Water must not pass from the unsealed chain of a busbar length into its contact room. This part closes the steel trough where the cores pass. Datum: x from the joint plane, y backward, z from the centre line, in mm.

- Trough: 76.4 wide inside, from its open front at y = 3.2 to its floor at y = 15.2; its front edges are rounded outward. The part is bedded in it with elastic sealant.
- Length: between a tray at x = 91.3 and plastic webs at x = 103; outside z = ±27 there is room to x = 109.4. A plastic sill from y = 3.2 to 4.2 begins at x = 103 and meets a hood at x = 107.5.
- A cover gasket presses on the front face from x = 92.3 to 95.3.
- Four cores, 8.9 over insulation, at y = 9.55 and z = ±7.5 and ±22.5.
- Two earth terminals at z = ±33.5: a 7.6 square foot on the floor, then a 7.5 round barrel whose axis passes x = 103, y = 11.3 and slants 25 degrees forward. Along that axis the foot runs from 8 before this point to 0.8 past it, and a shrunk sleeve covers the barrel from 4 past it. Keep the contact on the floor dry.
- Threaded on by hand; 10,000 a year.

Four cores, two terminals, a trough and a gasket all have to seal on this one piece, so it is soft: moulded EPDM, squeezed at the cores, the barrels and the trough's walls.

It is drawn 0.6 mm a side wider than the trough. The core bores are 8.1 mm, which grips the insulation by 0.4 mm all round, and each has a conical lead-in on the side where its core enters. Near the gasket the front edge flares by 0.7 mm to fill the rounded edge of the trough, where a square block would leave a leak.

Each terminal's foot lies in a pocket that opens to the trough's floor, so the floor closes it round the contact. The block's back is drawn flush with the floor, without squeeze, so the sealant has to close that joint, round each pocket and right across the trough. The barrel leaves through a slanted collar with a 6.7 mm bore and a wall of about 2.5 mm toward the cores. The collar strips off its slanted mould pin because it is rubber.

A thin tongue runs on past x = 103, in front of the sill, and presses on it and on the hood.

CAD program (CadQuery, mm):

```python
"""Seal block. Fills the trough and grips the insulation of the four live cores; the cover's gasket closes on its face.

Each earth terminal's foot lies in a pocket that the channel's floor closes, and its barrel leaves through a tight collar."""

import math
import cadquery as cq

HEIGHT, THICK, DEPTH = 92, 20, 27.5     # the links are 92 x 20, the mating section is 92 x 27.5
TOP, FRONT = HEIGHT / 2, -THICK / 2
POLE_PITCH = 15
POLES = [k * POLE_PITCH for k in (1.5, 0.5, -0.5, -1.5)]    # N, L1, L2, L3
SIDES = (1, -1)
GAP = 0.2
CHANNEL_T = 0.8
STEP_Y, TROUGH_Z = 3.2, 39 - CHANNEL_T
BACK_STRAP_T = 1.5
BACK_Y = FRONT + DEPTH - BACK_STRAP_T   # outside of the trough
FLOOR_Y = BACK_Y - CHANNEL_T
EARTH_SCREW = (100, 33.5)
CORE_D = 8.9
CORE_Y = 9.55                           # its axis in the trough
EARTH_AT, EARTH_RISE = (103, 11.3), math.radians(25)    # x and y on the terminal's axis, which slants toward the chain's middle plane
TERMINAL_W, FOOT_S = 7.6, (-8, 0.8)     # its square foot: across, and along that axis
BARREL_D = 7.5
SLEEVE_S = (4, 17.5)
CRADLE_D = CORE_D + GAP
HOOD_X = 107.5
SEAL_X, TONGUE_Z = (91.9, 103), 32
SQUEEZE, WALL_SQUEEZE = 0.4, 0.6        # rubber is drawn free: at cores and terminals, and at the channel
SEAL_FLARE = (1.2, 0.7)                 # deep and wide: fills the bend of the channel's step
SEAL_FLARE_X = (SEAL_X[0], 96)
SILL_Y = (STEP_Y, 4.2)
TONGUE_X, TONGUE_Y = (101.5, HOOD_X + GAP), (2.2, STEP_Y + GAP)         # a lip of the seal block, which presses on that sill and on the hood
COLLAR_WALL, COLLAR_END = 2, SLEEVE_S[0] - GAP              # of the seal block round each earth terminal's barrel
FAR = 200                               # for cuts that go right through


def mid(span):
    return (span[0] + span[1]) / 2


def size(span):
    return abs(span[1] - span[0])


def about(centre, width):
    return centre - width / 2, centre + width / 2


def signed(side, span):
    return side * span[0], side * span[1]


def block(x, y, z):
    return cq.Workplane("XY").box(size(x), size(y), size(z)).translate((mid(x), mid(y), mid(z)))


def on_earth_axis(along, across=0):
    """The x and y of a point that is given along an earth terminal's axis and across it."""
    c, s = math.cos(EARTH_RISE), math.sin(EARTH_RISE)
    return EARTH_AT[0] + along * c + across * s, EARTH_AT[1] - along * s + across * c


def collar_face():
    """The front and the back corner of a collar's slanted face."""
    x, y = on_earth_axis(COLLAR_END)
    return [(x + (edge - y) * math.tan(EARTH_RISE), edge) for edge in (SILL_Y[1], FLOOR_Y)]


def terminal_pocket(side):
    """One of the seal block's pockets, open toward the channel's floor."""
    toe, shoulder, heel = [on_earth_axis(along, end * TERMINAL_W / 2) for along, end in ((FOOT_S[0], -1), (FOOT_S[1], -1), (FOOT_S[1], 1))]
    return (
        cq.Workplane("XY", origin=(0, 0, side * EARTH_SCREW[1]))
        .polyline([toe, shoulder, heel, (heel[0], FLOOR_Y), (toe[0], FLOOR_Y)]).close()
        .extrude(TERMINAL_W / 2, both=True)
    )


def barrel_bore(side):
    axis = cq.Plane(
        origin=(*EARTH_AT, side * EARTH_SCREW[1]),
        xDir=(0, 0, 1),
        normal=(math.cos(EARTH_RISE), -math.sin(EARTH_RISE), 0),
    )
    return cq.Workplane(axis).circle(BARREL_D / 2 - SQUEEZE).extrude(SLEEVE_S[0])


wall, collar_z = TROUGH_Z + WALL_SQUEEZE, EARTH_SCREW[1] - TERMINAL_W / 2 - COLLAR_WALL

seal = block(SEAL_X, (STEP_Y, FLOOR_Y), about(0, 2 * wall))
for side in SIDES:
    collar = (
        cq.Workplane("XY", origin=(0, 0, side * collar_z))
        .polyline([(SEAL_X[1], SILL_Y[1]), *collar_face(), (SEAL_X[1], FLOOR_Y)]).close()
        .extrude(side * (wall - collar_z))
    )
    seal = seal.union(collar)
seal = seal.edges("|X").edges(">Y").edges("<Z or >Z").fillet(CHANNEL_T)
for side in SIDES:
    seal = seal.cut(block((SEAL_X[1], FAR), (STEP_Y, FLOOR_Y), signed(side, (TROUGH_Z + GAP, TOP))))
seal = seal.union(block(TONGUE_X, TONGUE_Y, about(0, 2 * TONGUE_Z)))

flare_y, flare_z = STEP_Y + SEAL_FLARE[0], wall + SEAL_FLARE[1]
flare = (
    cq.Workplane("YZ", origin=(SEAL_FLARE_X[0], 0, 0))
    .polyline([(flare_y, wall), (STEP_Y, flare_z), (STEP_Y, -flare_z), (flare_y, -wall)]).close()
    .extrude(size(SEAL_FLARE_X))
)
seal = seal.union(flare)

for side in SIDES:
    seal = seal.cut(terminal_pocket(side)).cut(barrel_bore(side))

seal = (
    seal.copyWorkplane(cq.Workplane("YZ", origin=(SEAL_X[1], 0, 0)))
    .pushPoints([(CORE_Y, z) for z in POLES])       # each bore has a lead-in for its core
    .cskHole(CORE_D - 2 * SQUEEZE, CRADLE_D, 60)
)

result = seal
```
